Each shoulder drive of a humanoid torso needs a mount between the torso's front and rear plates. One part must fit left and right: two per robot, 400 a year.

Measure inward along the drive's axis from the shoulder joint's centre.
- The drive's flange, 72 mm across, seats at 80 mm. Its 57.4 mm barrel continues inward to 105 mm, with a slightly smaller rim to 109. From 113 mm on its cable plug must stay free.
- Ten M3 x 25 screws come through the flange on a 62 mm circle, at 30 degree steps without top and bottom, with 6 mm left for thread.
- The plates' inner faces are 72 mm apart, 36 each side of the axis. They are 5 mm thick, and through each come two countersunk M4 x 12 screws at 101 mm, 21 mm above and below the axis. The plates' edges end at 94 mm.

The arm loads it with 40 N m about the axis and 46 N m across it.

The mount has two jobs in line: a ring for the drive, then a foot for the plates. The ring is 71 mm across and runs from 80 to 108 mm, 5 mm short of the plug. From 94 mm on, between the plates, corners square it up into the foot: 72 mm wide, so it just fills the gap, with flats 52 mm high between its rounded corners.

A single bore of 57.4 mm goes through both, so the barrel is guided over its whole 25 mm length.

The 46 N m across the axis are the harder load on the M4 screws. Four of them, 21 mm from the axis, take 46 / (4 x 0.021) = 550 N each. Their threads are 8.5 mm deep, beside the bore, where the foot is 16 mm thick.

The shape is symmetrical top to bottom and front to back, so one part fits both shoulders. It is milled from 7075, which suits the short M3 threads.

The model, in CadQuery:

```python
"""Shoulder seat. The origin is the shoulder joint's centre, where its pitch and roll axes cross; inward is -x, the front -y, up z."""

import math
import cadquery as cq

YOKE_REACH = 53  # shoulder pitch output to roll axis
PITCH = {3: 0.5, 4: 0.7}
DRILL_POINT = math.tan(math.radians(20))  # 140 degree carbide drills
LEAD_IN = 0.4

# the shoulder's joint module
BARREL = 28.7
FLANGE_END = 27
BOLT_R, HOLES = 31, 12

FRAME_IN = 36
SEAT_FACE = -YOKE_REACH - FLANGE_END
SEAT_RING, SEAT_FOOT, SEAT_HALF = 14, 14, 28


def tap_depth(d, length, grip):
    return math.ceil(2 * (length - grip + 1.5 * PITCH[d])) / 2


def tapped(workplane, d, length, grip):
    """Threads for the screws: blind, over a tap-drill hole with its point."""
    core, end = (d - PITCH[d]) / 2, -tap_depth(d, length, grip)
    drilled = end - 2 * PITCH[d]
    tool = (
        cq.Workplane("XZ")
        .polyline([(0, 0), (d / 2, 0), (d / 2, end), (core, end), (core, drilled), (0, drilled - core * DRILL_POINT)])
        .close()
        .revolve(360, (0, 0), (0, 1))
        .val()
    )
    return workplane.eachpoint(lambda place: tool.moved(place), True)


foot = SEAT_FACE - SEAT_RING
back = cq.Workplane("YZ", origin=(foot - SEAT_FOOT, 0, 0))
ring = back.circle(FRAME_IN - 0.5).extrude(SEAT_RING + SEAT_FOOT)
part = back.rect(2 * FRAME_IN, 2 * SEAT_HALF).extrude(SEAT_FOOT).edges("|X").fillet(2).union(ring)

# The bore that takes the module's barrel, and the threads for its flange
part = part.faces(">X").workplane().hole(2 * BARREL)
part = part.faces(">X").edges(cq.selectors.RadiusNthSelector(0)).chamfer(LEAD_IN)
angles = [math.radians(360 * k / HOLES) for k in range(HOLES) if k % (HOLES // 2)]
mount = cq.Workplane("YZ", origin=(SEAT_FACE, 0, 0)).pushPoints([(BOLT_R * math.sin(a), BOLT_R * math.cos(a)) for a in angles])
part = part.cut(tapped(mount, 3, 25, 19))

# Threads for the frame's screws, front and rear
middle = foot - SEAT_FOOT / 2
front = cq.Workplane("XZ", origin=(middle, -FRAME_IN, 0)).pushPoints([(0, -21), (0, 21)])
rear = cq.Workplane("ZX", origin=(middle, FRAME_IN, 0)).pushPoints([(-21, 0), (21, 0)])
part = part.cut(tapped(front, 4, 12, 5)).cut(tapped(rear, 4, 12, 5))

result = part
```
